We need a cover for the recess in a robot arm where the shoulder's bolt heads sit. It keeps chips and coolant off them and comes off when the motor is serviced.

Take the arm's machined boss as datum: a flat ring, 162 mm across outside and about 137 inside, with three M4 threads evenly spaced on a 148 mm circle. The bolt heads end 18 mm below this face. A cable conduit sweeps across in front as the arm moves, only 6 mm off the face, so cover and fasteners together must stay under that. It carries no load beyond a knock from a hand or a tool. Yearly need: 400.

With 6 mm in front and no load, a flat plate does the job. A domed or cast cover would use up the conduit's space and gain nothing, as the bolt heads already lie 18 mm down.

The cap is a 162 mm disc of 2 mm S235, flush with the boss, so no edge stands out to catch the conduit. With low button-head M4 screws it stands 2 + 2.2 = 4.2 mm off the face, which leaves almost 2 mm. Steel of 2 mm resists a dent across the 137 mm opening.

The cap goes on a 1 mm bead of non-hardening sealant, laid on the boss between the opening and the screws each time it is fitted. Three screws 128 mm apart don't press a 2 mm plate tight all round, so a dry joint would keep off chips and splashes but let coolant creep in. The land is 3.25 mm wide between the opening and the screw holes, which is room enough for the bead. The screws squeeze it to a film, so the height stays at about 4.2 mm.

Three 4.5 mm holes on the 148 mm circle fall in the middle of the boss's land and leave 4.75 mm of metal to the rim. The blank is laser-cut, with no bends. It is then tumbled to take the sharp edges off, since hands remove it for service, and powder-coated black against coolant.

The part in FreeCAD (millimetres):

```python
"""Shoulder cap."""

import math
import FreeCAD as App
import Part
from FreeCAD import Vector

SHEET = 2
CLEAR = {4: 4.5}


def polar(radius, degrees):
    return radius * math.cos(math.radians(degrees)), radius * math.sin(math.radians(degrees))


def bolt_circle(across, count, start=0):
    return [Vector(*polar(across / 2, start + 360 * k / count), 0) for k in range(count)]


CAP_D, CAP_SCREWS_D = 162, 148  # at the shoulder

cap = Part.makeCylinder(CAP_D / 2, SHEET)
holes = [Part.makeCylinder(CLEAR[4] / 2, SHEET + 2, p - Vector(0, 0, 1)) for p in bolt_circle(CAP_SCREWS_D, 3, 90)]

# Fitted on a 1 mm bead of non-hardening sealant, inside the screws
result = cap.cut(holes)
Part.show(result)
```
